- Pinches the lower lip of an overhead rail against a bracket's foot, so that a starter box cannot swing off.
- Datum: front face and lower edge of the rail lip.
- Lip: 3 mm thick, upward from the datum edge.
- Bracket foot: 3 mm thick, its rear face in the plane of the lip's front face, from 16 mm below the edge to 12 mm above.
- Screw: M6 x 20, pitch 1 mm, 7 mm below the edge. Its head bears on the front of the foot, and a spanner turns it from below.
- Nobody can reach behind the lip to hold the hook while the screw turns. Slackened four turns, it must swing clear of the lip and stay on its screw.
- Load: tightening, plus at worst a full 150 N pull on the unit.
- 3,000 a year, used in dry rooms.

Only the screw can be reached, so one flat profile has to hold itself square, grip, and let go. It is laser-cut from 12 mm S355 plate, then drilled and tapped M6 through its 8 mm back.

- **Heel:** 3 mm thick like the lip, it stands on the foot and keeps the hook parallel.
- **Toe:** it covers 8 mm of the lip's rear face.
- **Key:** it lies under the foot with 0.3 mm of play and stops the hook turning with the screw. It reaches 3 mm forward, so four turns, or 4 mm, free it.

Turned a quarter, the 12 mm wide hook rises 6 mm above the screw's axis. The lip begins at 7 mm, so it clears by 1 mm.

A 150 N pull acts 11 mm from the screw. Through the threaded hole that gives 150 x 11 / (6 x 8² / 6) = 26 MPa, which leaves most of the strength for tightening.

Tightening is the greater load, and it needs a limit. The heel bears 7 mm from the screw and the toe 11 mm, so the toe takes 7/18 of the screw's pull. At 4 N·m that pull is about 4,000 / (0.2 x 6) = 3,300 N, and the back sees 3,300 x 7/18 x 11 / 64 = 221 MPa. With the 26 MPa that makes 247 MPa, against a yield of 355 MPa. The usual 10 N·m for an M6 8.8 screw would give about 550 MPa and bend the hook, so the fitting instructions must set 4 N·m.

CAD program (build123d, mm):

```python
"""Clamp hook. Y = 0 is the front face of the rail lip, whose lower edge is at Z = RAIL_BOTTOM; X = 0 is the screw's axis."""

from build123d import *

PLATE = 3
LIP_T = 3
RAIL_BOTTOM = 22
FOOT_Z = (6, 34)
CLAMP_SCREW, CLAMP_T, CLAMP_W = (12, 15), 8, 12  # a spanner reaches the clamp screws from below
DOWN = (Align.CENTER, Align.CENTER, Align.MAX)


def bores(d, depth, places):
    """Holes down from each place in the part at hand."""
    with Locations(*places):
        Cylinder(d / 2, depth, align=DOWN, mode=Mode.SUBTRACT)


def outline(points, r):
    """A polygon with rounded corners in the sketch at hand."""
    with BuildSketch() as shape:
        Polygon(*points, align=None)
        fillet(shape.vertices(), r)
    add(shape.sketch)


drilled = True

with BuildPart() as hook:
    with BuildSketch(Plane.YZ):
        key, heel, toe, back = FOOT_Z[0] - 0.3, FOOT_Z[0] + 4, RAIL_BOTTOM + 8, LIP_T + CLAMP_T
        outline([(-PLATE, 0), (back, 0), (back, toe), (LIP_T, toe), (LIP_T, heel), (0, heel), (0, key), (-PLATE, key)], 0.3)
    extrude(amount=CLAMP_W / 2, both=True)
    if drilled:
        bores(6, CLAMP_T, [Location((0, LIP_T, CLAMP_SCREW[1]), (90, 0, 0))])  # M6

result = hook.part
```
